Two opposed fingers pick up small objects for a robot, and this part carries them on a flat round adapter, 76 mm across. From the adapter's middle, holes for 4.2 mm tapping screws lie 26 mm to each side along x. Each finger turns on a servo of 25 × 30 × 45 mm, whose axis lies 35 mm above its foot and along its 30 mm side. The foot has two M3 threads 14 mm apart, 7 mm to each side of its middle along the 25 mm side, for screws with heads 1.65 mm high, and a 2.8 mm lead that comes out of its underside, 10 mm from the middle along the 30 mm side. The fingers' pads lie 23.5 mm inward of the servo's axis and should meet flat. The grip is 43 mm beyond the axes and may hold 4.5 kg sideways; both leads must join one 3 mm cable that comes from outside. Ten are needed a year.

For the pads to meet flat, the axes must stand 2 × 23.5 = 47 mm apart, so the servos' pockets are centred 23.5 mm to each side of the middle, along y. They are 20 mm deep, with 0.2 mm of play, and two M3 screws from below hold each servo.

Those screw heads and the leads need room under the servos, though the adapter is flat. The base is therefore 7 mm thick, with a recess 3 mm deep, 69 × 40 mm, in its underside. The leads meet there, and the cable comes in by a 4 mm hole between the pockets. The recess stops short of the mounting screws, which clamp the full 7 mm.

Held sideways, 44 N at 85 mm from the adapter make 3.7 N m. That pulls a mounting screw with about 60 N at most, little for a 4.2 mm thread in plastic.

The pockets, the recess and the holes come out in one piece from PA12 powder, with no tooling.

The model, in FreeCAD:

```python
"""Gripper body. The adapter is 12 thick, with its back on z = 0; the body stands on its face, at z = 12."""

import FreeCAD as App
import Part
from FreeCAD import Vector

CLEARANCE = {2: 2.4, 2.9: 3.3, 3: 3.4, 4: 4.5, 4.2: 4.6, 5: 5.5, 6: 6.6, 8: 8.5}
UP = Vector(0, 0, 1)
SERVO = (25, 30, 45)
FINGER_HOOK = 21.5
PAD_T = 2
SEAT_WALL = 2.5
SEAT_DEPTH = 20
SEAT_FLOOR = 4
RIGHT_SEATS = [(0, s * (FINGER_HOOK + PAD_T), 90 * s) for s in (1, -1)]  # the tips meet flat
SERVO_LEAD, GRIPPER_PORT = -10, (16, -4)  # where a servo's lead leaves its foot, and where the cable enters the gripper
ADAPTER_T = 12
ADAPTER_R = 38
ADAPTER_SCREWS = ((-26, 0), (26, 0))
SERVO_THREADS = [(x, 0) for x in (-7, 7)]


def seat_place(x, y, turn):
    return App.Placement(Vector(x, y, 0), App.Rotation(UP, turn))


def seat_block(seat, grow, z0, z1):
    """A servo's outline, grown and with rounded corners, from z0 to z1."""
    w, d = SERVO[0] + 2 * grow, SERVO[1] + 2 * grow
    block = Part.makeBox(w, d, z1 - z0, Vector(-w / 2, -d / 2, z0))
    upright = [e for e in block.Edges if e.BoundBox.ZLength > (z1 - z0) / 2]
    block = block.makeFillet(1.5 * grow, upright)
    return block.transformed(seat_place(*seat).toMatrix())


def hole(x, y, d):
    """A hole through the floor of the body."""
    return Part.makeCylinder(d / 2, SEAT_FLOOR + 3 + 2, Vector(x, y, ADAPTER_T - 1))


def slot(length, width, z, height):
    """A slot along y, with round ends."""
    r = width / 2
    c = length / 2 - r
    outline = Part.Wire([
        Part.LineSegment(Vector(r, -c, z), Vector(r, c, z)).toShape(),
        Part.Arc(Vector(r, c, z), Vector(0, c + r, z), Vector(-r, c, z)).toShape(),
        Part.LineSegment(Vector(-r, c, z), Vector(-r, -c, z)).toShape(),
        Part.Arc(Vector(-r, -c, z), Vector(0, -c - r, z), Vector(r, -c, z)).toShape(),
    ])
    return Part.Face(outline).extrude(UP * height)


floor = ADAPTER_T + 3 + SEAT_FLOOR
body = Part.makeCylinder(ADAPTER_R - 1, SEAT_FLOOR + 3, Vector(0, 0, ADAPTER_T))

# a pocket for each servo
body = body.multiFuse([seat_block(seat, SEAT_WALL, floor - SEAT_FLOOR, floor + SEAT_DEPTH) for seat in RIGHT_SEATS])
body = body.removeSplitter()
for seat in RIGHT_SEATS:
    body = body.cut(seat_block(seat, 0.2, floor, floor + SEAT_DEPTH))

body = body.cut(slot(69, 40, ADAPTER_T, 3))

holes = [hole(*GRIPPER_PORT, 4)]
holes += [hole(x, y, CLEARANCE[4.2]) for x, y in ADAPTER_SCREWS]
for seat in RIGHT_SEATS:
    place = seat_place(*seat)
    for x, y in SERVO_THREADS:
        at = place.multVec(Vector(x, y, 0))
        holes.append(hole(at.x, at.y, CLEARANCE[3]))
    at = place.multVec(Vector(0, SERVO_LEAD, 0))
    holes.append(hole(at.x, at.y, 3.5))
for h in holes:
    body = body.cut(h)

result = body.removeSplitter()
Part.show(result)
```
